- Task: cover the power connections on top of a 220 V servo motor and hold the lead's gland. It must be earthed through its mounting.
- Datum: the housing's flat top, midway between two M2.5 threads at x = ±8.7; y runs rearward.
- Housing: top 25 mm wide with its edges rounded by 1 mm, from y = −28.5 to +15. Bare lands, 0.1 deep and 4.8 × 9.4 mm, centred at x = ±7.3.
- Gasket: 1.5 mm rubber, to be squeezed by about a quarter.
- Under the box: an earth screw at x = 7, y = 6.5, 4 mm high; a plug 8 mm wide at y = 7.9; wire loops up to 13 mm high.
- Gland: M12 × 1.5, thread 5 long, hexagon 15 across flats with its corners turned down to 16.8, pointing forward.
- Height limit: 25 mm.
- Screws: M2.5 × 18, with 0.5 mm sealing washers.
- Hosed down, IP65.
- 30,000 a year.

A metal box earths itself and its gland, and at this volume a die pays, so it is cast in A380. It is 23 mm wide, 22.5 mm long and 18.3 mm high, with 1.7 mm side walls.

The front wall is 4.5 mm thick, which gives the gland three turns of thread. The gland's axis is 9.5 mm up, so its hexagon clears the housing by at least 1.1 mm. One slide forms its seat.

Two feet round the screws do two jobs. They are milled to stand in the bare lands, metal on metal, which earths the box. They also hold its rim 1.15 mm above the housing, so the gasket is squeezed 23 % however hard the screws are pulled.

The screws sit in notches in the sides, on seats 14.5 mm up, milled for the sealing washers. With 18 mm screws, 3 mm reaches into the housing. Draft is 1° outside and 2.5° in the room.

CAD program (CadQuery, mm):

```python
"""Terminal box."""

import math
import cadquery as cq

DRAFT = 1
CORE_DRAFT = 2
M2_5_CLEAR = 2.9
LAND_DEPTH = 0.1
BOX_W = 23
BOX_FRONT = 22.5
BOX_END = 45
BOX_H = 18.3
BOX_R = 1.2
BOX_TOP_R = 0.6
BOX_PAD = (20.4, 0.5)  # the gland's seat: wide, proud
BOX_PAD_R = 0.4
BOX_WALL = 1.7
BOX_FRONT_WALL = 4.5
BOX_ROOM_R = 1.6
BOX_ROOM_DRAFT = 2.5
BOX_SCREW_AT = 34
BOX_SCREW_SIDE = 8.7
BOX_SEAT_H = 14.5
BOX_STOCK = 0.3  # on the screws' seats, which are milled bare
SEALING_WASHER = (5, 2.6, 0.5)  # outside, bore, thickness
BOX_NOTCH_R = 2.6
BOX_COLUMN_R = 3.8
BOX_FOOT_R = 3.6
GASKET_BULGE = 0.2  # room between gasket and feet
GASKET_GAP = 1.15  # set by the milled feet: squeezed 23 %, and 0.15 at the worst of the tolerances
GLAND_H = 9.5
POWER_GLAND = (12, 1.5, 5, 15, 2.5, 14, 3, 8.4, 7)


def slope(angle):
    return math.tan(math.radians(angle))


BOX_FACE = cq.Plane((0, BOX_FRONT - BOX_SCREW_AT, GLAND_H), (1, 0, 0), (0, -1, 0))
SCREWS = [(-BOX_SCREW_SIDE, 0), (BOX_SCREW_SIDE, 0)]


def box_room():
    front, rear = BOX_FRONT + BOX_FRONT_WALL - BOX_SCREW_AT, BOX_END - BOX_WALL - BOX_SCREW_AT
    return (
        cq.Sketch()
        .push([(0, (front + rear) / 2)])
        .rect(BOX_W - 2 * BOX_WALL, rear - front)
        .reset()
        .vertices()
        .fillet(BOX_ROOM_R)
        .reset()
        .push(SCREWS)
        .circle(BOX_COLUMN_R, mode="s")
        .reset()
        .clean()
        .vertices()
        .filter(lambda v: 1 < abs(v.Center().y) < BOX_COLUMN_R)
        .fillet(BOX_ROOM_R)
        .reset()
    )


def box_core():
    return (
        cq.Workplane("XY", origin=(0, 0, GASKET_GAP))
        .placeSketch(box_room())
        .extrude(BOX_H - GASKET_GAP - BOX_WALL, taper=BOX_ROOM_DRAFT)
        .faces(">Z")
        .edges()
        .fillet(BOX_TOP_R)
    )


def box_notches(radius, height):
    side = BOX_SCREW_SIDE + radius
    return (
        cq.Workplane("XY", origin=(0, 0, height))
        .pushPoints([(-side, 0), (side, 0)])
        .slot2D(4 * radius, 2 * radius)
    )


def box_feet():
    # feet inside the gasket, which limit its squeeze and earth the box
    tall = GASKET_GAP + LAND_DEPTH
    narrowing = tall * slope(2 * CORE_DRAFT)
    base = cq.Workplane("XY", origin=(0, 0, -LAND_DEPTH))
    strip = base.rect(BOX_W - 2 * (BOX_WALL + GASKET_BULGE + narrowing), BOX_W).extrude(
        tall, taper=-2 * CORE_DRAFT
    )
    return (
        cq.Workplane("XY", origin=(0, 0, -LAND_DEPTH))
        .pushPoints(SCREWS)
        .circle(BOX_FOOT_R - narrowing)
        .extrude(tall, taper=-2 * CORE_DRAFT)
        .intersect(strip)
    )


def box_casting():
    tall = BOX_H - GASKET_GAP
    middle = (BOX_FRONT + BOX_PAD[1] + BOX_END) / 2 - BOX_SCREW_AT
    outline = (
        cq.Sketch()
        .rect(BOX_W, BOX_END - BOX_FRONT - BOX_PAD[1])
        .vertices()
        .fillet(BOX_R)
        .reset()
    )
    bottom = GASKET_GAP - GLAND_H
    pad_h = tall - BOX_TOP_R - 0.1
    low, high = BOX_PAD[0] / 2, BOX_PAD[0] / 2 - pad_h * slope(DRAFT)
    pad = (
        cq.Workplane(BOX_FACE)
        .polyline([(-low, bottom), (low, bottom), (high, bottom + pad_h), (-high, bottom + pad_h)])
        .close()
        .extrude(-BOX_FRONT_WALL / 2)
    )
    return (
        cq.Workplane("XY", origin=(0, middle, GASKET_GAP))
        .placeSketch(outline)
        .extrude(tall, taper=DRAFT)
        .faces(">Z")
        .edges()
        .fillet(BOX_TOP_R)
        .union(pad)
        .faces("<Y")
        .edges("not <Z")
        .fillet(BOX_PAD_R)
        .cut(box_notches(BOX_NOTCH_R, BOX_SEAT_H + BOX_STOCK).extrude(BOX_H - BOX_SEAT_H, taper=-CORE_DRAFT))
        .cut(box_core())
        .union(box_feet())
    )


BOX_SEAT_R = SEALING_WASHER[0] / 2 + 0.05

screw_holes = cq.Workplane("XY").pushPoints(SCREWS).circle(M2_5_CLEAR / 2).extrude(BOX_H, both=True)
gland_hole = cq.Workplane(BOX_FACE).circle(POWER_GLAND[0] / 2).extrude(-BOX_FRONT_WALL - 1)

result = (
    box_casting()
    .cut(box_notches(BOX_SEAT_R, BOX_SEAT_H).extrude(BOX_H - BOX_SEAT_H))
    .cut(screw_holes)
    .cut(gland_hole)
)
```
